This is the fixed core of a small outrunner motor that drives a drone's propeller: it bolts to a flat arm by four M3 screws from below on a 19 mm circle, reaching 3.5 mm above the arm, and it holds the stator and the shaft's bearings. With z up from the arm's top, the stator has a 13 mm bore and must stand from z 6 to z 20 with its windings starting at z 4.5, two ball bearings of 5 x 11 x 5 mm go inside it, the upper one ending at z 19.5, and the shaft's foot is at z 3.5. The propeller pulls up with as much as 30 N through the lower bearing and the stator reacts 0.58 N m, in open air with warm windings; we make 12,000 a year.

Everything here is round except the feet, so I turn it from 6061-T6 bar, then mill the lugs and tap them M3. Aluminium also carries heat from the stator into the foot.

The tube must pass inside a 13 mm stator and around an 11 mm bearing, which leaves a wall of about 1 mm. The bearing seats are 10.985 mm, held to JS7, so at mid-tolerance the outer rings are a light press that still grips when the motor warms up. Between them the bore narrows to 9.6 mm. The lower bearing pushes up against that shoulder, so the propeller's pull never relies on the press fit.

The stator rests on a 15 mm collar at z 6 and is bonded to the tube. At 0.58 N m the bond sees about 90 N on 550 mm², or 0.16 MPa. The foot is 4 mm thick, a 17 mm disc with four 6 mm wide lugs, and stays below the windings.

CAD program (CadQuery, mm):

```python
"""Motor base."""

import math
import cadquery as cq

MOTOR_PCD = 19
STATOR_Z = 6
BOND = 0.02
BASE_T, BASE_D, LUG_D = 4, 17, 6
TUBE_D, TUBE_H, TUBE_NECK_D, STATOR_SEAT_D = 13, 19.5, 9.6, 15
BEARING_D = 11
BEARING_W = 5
BEARING_Z, BEARING_SEAT_D = (3.5, TUBE_H - BEARING_W), BEARING_D - 0.015  # an N7 fit, for shielded bearings with radial play MC5
LEAD_IN = 0.3
MOTOR_HOLES = [(MOTOR_PCD / 2 * math.cos(a), MOTOR_PCD / 2 * math.sin(a)) for a in (math.radians(45 + 90 * k) for k in range(4))]


def turned(profile):
    """A solid of revolution about z, from (radius, z) corners."""
    return cq.Workplane("XZ").polyline(profile).close().revolve(360, (0, 0, 0), (0, 1, 0))


def base_plate():
    plate = cq.Workplane("XY").circle(BASE_D / 2).extrude(BASE_T)
    for angle in (45, 135):
        plate = plate.union(cq.Workplane("XY").slot2D(MOTOR_PCD + LUG_D, LUG_D, angle).extrude(BASE_T))
    return (
        plate.edges("|Z")
        .filter(lambda e: abs(math.hypot(e.Center().x, e.Center().y) - BASE_D / 2) < 0.01)
        .fillet(2.2)
    )


seat, neck, tube, c = BEARING_SEAT_D / 2, TUBE_NECK_D / 2, TUBE_D / 2 - BOND, LEAD_IN
low, high = BEARING_Z[0] + BEARING_W, BEARING_Z[1]
result = (
    base_plate()
    .union(turned([(0, BASE_T), (STATOR_SEAT_D / 2, BASE_T), (STATOR_SEAT_D / 2, STATOR_Z), (tube, STATOR_Z), (tube, TUBE_H - c), (tube - c, TUBE_H), (0, TUBE_H)]))
    .cut(turned([(0, 0), (seat + c, 0), (seat, c), (seat, low), (neck, low), (neck, high), (seat, high), (seat, TUBE_H - c), (seat + c, TUBE_H), (0, TUBE_H)]))
    .copyWorkplane(cq.Workplane("XY", origin=(0, 0, BASE_T)))
    .pushPoints(MOTOR_HOLES)
    .hole(3)  # M3
)
```
